- End rib of a drop flap that holds half a bag. It carries the flap's hinge and takes the cylinder that works it; 60 a year.
- Datum: the hinge axis, x toward the flap's free edge, y up, flap shut.
- The hinge is a 12 mm pin in a bush 14 mm outside and 9 mm long.
- The flap's 2 mm stainless floor has its top at y = -20 and runs from x = 12 to 309. A 30 mm square tube lies under it at x = 190.
- The flap swings down by 80 degrees.
- An upright cylinder with 100 mm stroke stands at x = 59.6 and must be upright at both ends of its stroke. It pulls 1.68 kN to hold the flap shut.
- Its eye turns on a shoulder screw with an 18 mm long M12 thread, locked by a 6 mm nut.
- Load: 245 N at x = 187.

For the cylinder to be upright at both ends, its pin must lie as far above the hinge when shut as below it when open. Half the stroke is 50 mm, and 50 / 59.6 is the tangent of 40 degrees, half the swing. So the pin goes at (59.6, 50).

The pull then holds 1680 N x 59.6 mm = 100 N m, against 46 N m from the bag.

I cut lever and rib from one 10 mm plate of 304, which welds to the floor without paint. Under the floor the rib is 36 mm deep over most of its length, so it closes the ends of sheet and tube. At 100 N m that depth sees about 46 MPa.

Round ends of 40 and 32 mm surround the holes. The hinge hole is 14 mm for the bush, reamed after welding to line up with the flap's other end. The lever's hole is tapped M12; 10 mm of plate and the nut use 16 mm of the screw's thread.

The part in CadQuery (millimetres):

```python
"""Lever rib."""

import math
import cadquery as cq

FLAP_STROKE = 100
FLAP_Y = 312
FLAP_SWING = 80
FLOOR_Z = -20
RIB_T = 10
LEVER = (FLAP_STROKE / 2 / math.tan(math.radians(FLAP_SWING / 2)), FLAP_STROKE / 2)

FLAP_RIB = [(-17, -8), (0, -56), (220, -56), (FLAP_Y - 3, -46), (FLAP_Y - 3, FLOOR_Z), (40, FLOOR_Z)]


def make_lever_rib():
    x, y = LEVER
    plane = cq.Workplane("XY", origin=(0, 0, -RIB_T / 2))
    rib = plane.polyline(FLAP_RIB + [(x + 14, y - 6), (x - 9, y + 12), (-11, 15)]).close().extrude(RIB_T)
    bosses = [
        plane.circle(40 / 2).extrude(RIB_T),
        plane.center(x, y).circle(32 / 2).extrude(RIB_T),
    ]
    holes = [
        plane.circle(14 / 2).extrude(RIB_T),
        plane.center(x, y).circle(12 / 2).extrude(RIB_T),
    ]
    return rib.union(bosses[0]).union(bosses[1]).cut(holes[0]).cut(holes[1])


result = make_lever_rib()
```
